- Connects a robot arm's round joint barrel to the link tube that leaves it at a right angle.
- Datum: the barrel's crown on the tube's axis; x along the barrel, z out along the tube.
- Barrel: 88 mm across. M5 threads at (±7, ±14); holes for 6 mm dowels at (−9, 0) and (2, 0), 6.5 mm deep; cable exit, 13 mm, at (15, 0).
- Tube: 55 mm outside, 51 inside, starting at z = 10. A slit 3 mm wide and 37 long lies on its +y side; a collar clamps it from 2 to 26 mm from its end.
- A ring of 48.4 mm bore sits in the tube, 45 to 55 mm from its end, as a sealing surface.
- Load: 229 N m peak about the barrel's axis.
- The tube must come off for service, and return at the same angle.
- Rain and dust. 120 a year.

Torque must cross from a curved barrel to a thin tube. I turn the socket from 6061 and mill a saddle of 44 mm radius into its foot, which reaches 9 mm down round the barrel.

Screws alone would rely on friction. Two 6 mm dowels, pressed into the socket, take the torque: 229 / 0.044 = 5.2 kN, or about 92 MPa of shear in each. The M5 screws and the cable way pass through a 9 mm floor. The saddle is bedded on liquid gasket, or rain would creep under it to the cable way.

A spigot of 50.75 mm enters the tube with 0.25 mm of play, so the clamp can close the tube on it. A 2.5 mm pin in the spigot, 33 mm from the tube's end, stands in the slit and sets the angle. Its 0.5 mm of play there is about 1°, so the tube is always turned against the same side of the pin before it is clamped. The slit can't seal, so the spigot runs on as a 48.1 mm nose, with an O-ring groove 50.5 mm in, inside the ring.

The part in CadQuery (millimetres):

```python
"""Joint socket."""

import cadquery as cq

CLEAR = {2.5: 2.9, 3: 3.4, 4: 4.5, 5: 5.5, 6: 6.6, 8: 9, 10: 11, 12: 12.5}
DOWEL_6 = (6, 16)
PRESS = 0.02
TUBE_D, TUBE_WALL, SOCKET_D, SOCKET_FLOOR, SOCKET_COLLAR, SOCKET_SPIGOT, SOCKET_BORE = 55, 2, 58, 9, 10, 44, 44
SOCKET_SCREWS = [(-7, -14), (-7, 14), (7, -14), (7, 14)]  # along the joint's axis, and across
SOCKET_DOWELS = [(-9, 0), (2, 0)]
SMALL_GROOVE = (2, 1.2)
SPIGOT_SEAL = 50.5
SPIGOT_NOSE = (48.1, 54)
SEAL_RING = (48.4, 50.9, 10)
KEY_PIN = (2.5, 6)
KEY_PIN_AT = 33
LARGE_D = 88
WAY_D = 13
SOCKET_Z = 17
WAY_Z = 32
EDGE = 0.5

SPIGOT_D, SPIGOT_GROOVE, KEY_PIN_HOLE = TUBE_D - 2 * TUBE_WALL - 0.25, SEAL_RING[0] - 2 * SMALL_GROOVE[1], KEY_PIN[0] - PRESS

end = SOCKET_COLLAR + SPIGOT_NOSE[1]
skirt = round(0.8 * (LARGE_D / 2 - (LARGE_D ** 2 - SOCKET_D ** 2) ** 0.5 / 2))

# collar, spigot and nose, bored down to the floor
socket = (
    cq.Workplane("XY", origin=(0, 0, -skirt))
    .circle(SOCKET_D / 2).extrude(skirt + SOCKET_COLLAR)
    .faces("|Z").edges().chamfer(EDGE)
    .faces(">Z").workplane()
    .circle(SPIGOT_D / 2).extrude(SOCKET_SPIGOT)
    .faces(">Z").edges().chamfer(EDGE)
    .faces(">Z").workplane()
    .circle(SPIGOT_NOSE[0] / 2).extrude(SPIGOT_NOSE[1] - SOCKET_SPIGOT)
    .faces(">Z").workplane()
    .hole(SOCKET_BORE, end - SOCKET_FLOOR)
    .faces(">Z").edges().chamfer(EDGE)
)

# groove for the seal
groove = (
    cq.Workplane("XY", origin=(0, 0, SOCKET_COLLAR + SPIGOT_SEAL - SMALL_GROOVE[0] / 2))
    .circle(TUBE_D / 2).circle(SPIGOT_GROOVE / 2).extrude(SMALL_GROOVE[0])
)

# saddle for the housing: x lies along the joint's axis
housing = (
    cq.Workplane("YZ", origin=(0, 0, -LARGE_D / 2))
    .circle(LARGE_D / 2).extrude(LARGE_D / 2, both=True)
)
socket = socket.cut(groove).cut(housing)

# dowels, screws and the cables' hole in the floor
socket = (
    socket.copyWorkplane(cq.Workplane("XY", origin=(0, 0, SOCKET_FLOOR)))
    .pushPoints(SOCKET_DOWELS).hole(DOWEL_6[0] - PRESS, end)
    .pushPoints(SOCKET_SCREWS).hole(CLEAR[5], end)
    .pushPoints([(WAY_Z - SOCKET_Z, 0)]).hole(WAY_D, end)
)

# key pin, through the spigot's wall on the +y side
key_pin = (
    cq.Workplane("XZ", origin=(0, 0, SOCKET_COLLAR + KEY_PIN_AT))
    .circle(KEY_PIN_HOLE / 2).extrude(-TUBE_D / 2)
)

result = socket.cut(key_pin)
```
